Two brush halves of a pool cleaning robot turn on one common line, sometimes in opposite directions, and this part holds them in line and together. Measured from the robot's middle, the faces round their outer bores lie at 171 mm on each side, sunk in recesses 25 mm across; the halves themselves reach 176.5 mm, and the wheels' webs begin at 178 mm. At those outer ends the halves have bores of 8.25 mm, near the middle 8.3 mm, and a thrust ring between them has 8.2 mm. It must go in from one side after the halves are in place, and something at each end must keep them from sliding off. If the robot is set down on its nose, 50 N comes on the middle. It stays in chlorinated or salted water, and 20,000 are made a year.

One plain diameter lets the rod pass through both halves from either side, so I use bright bar of stainless 316, 8 mm across, as drawn. It is sawn, faced and tapped at the ends, and passivated.

The load checks the diameter. With 50 N in the middle of 342 mm, the moment is 50 x 342 / 4 = 4,275 N mm, and the stress 85 MPa; the rod bends by about 1 mm. A 6 mm rod would reach 200 MPa, about where this steel starts to yield.

The length is 342.8 mm. That is 0.8 mm more than the halves measure over the sunk faces round their bores, so washers screwed to the ends hold them in but don't clamp them. The halves rub on these washers and could turn the screws loose, so the screws go in with medium threadlocker. Each end has an M4 thread, 11 mm deep, and a 0.5 mm chamfer that helps it through the bores. A washer and a pan head end at 175.5 mm, clear of the wheels.

The part in FreeCAD (millimetres):

```python
"""Brush rod."""

import math
import FreeCAD as App
import Part
from FreeCAD import Vector

ROD_D, ROD_END, TAP_DEPTH = 8, 171.4, 11


def slope(angle):
    return math.tan(math.radians(angle))


def tapped(d, pitch, z, way, depth=TAP_DEPTH):
    """A blind hole along z: the thread at its major diameter, and the tap drill four pitches further."""
    core, end = (d - pitch) / 2, z + way * (depth + 4 * pitch)
    axis = Vector(0, 0, way)
    lead = Part.makeCone(d / 2 + 0.2, d / 2, 0.2, Vector(0, 0, z), axis)
    thread = Part.makeCylinder(d / 2, depth - 0.2, Vector(0, 0, z + way * 0.2), axis)
    drill = Part.makeCylinder(core, 4 * pitch, Vector(0, 0, z + way * depth), axis)
    tip = Part.makeCone(core, 0, core / slope(70), Vector(0, 0, end), axis)
    return lead.multiFuse([thread, drill, tip]).removeSplitter()


rod = Part.makeCylinder(ROD_D / 2, 2 * ROD_END, Vector(0, 0, -ROD_END))
rod = rod.makeChamfer(0.5, [e for e in rod.Edges if isinstance(e.Curve, Part.Circle)])
for k in (-1, 1):
    rod = rod.cut(tapped(4, 0.7, k * ROD_END, -k))

result = rod
Part.show(result)
```
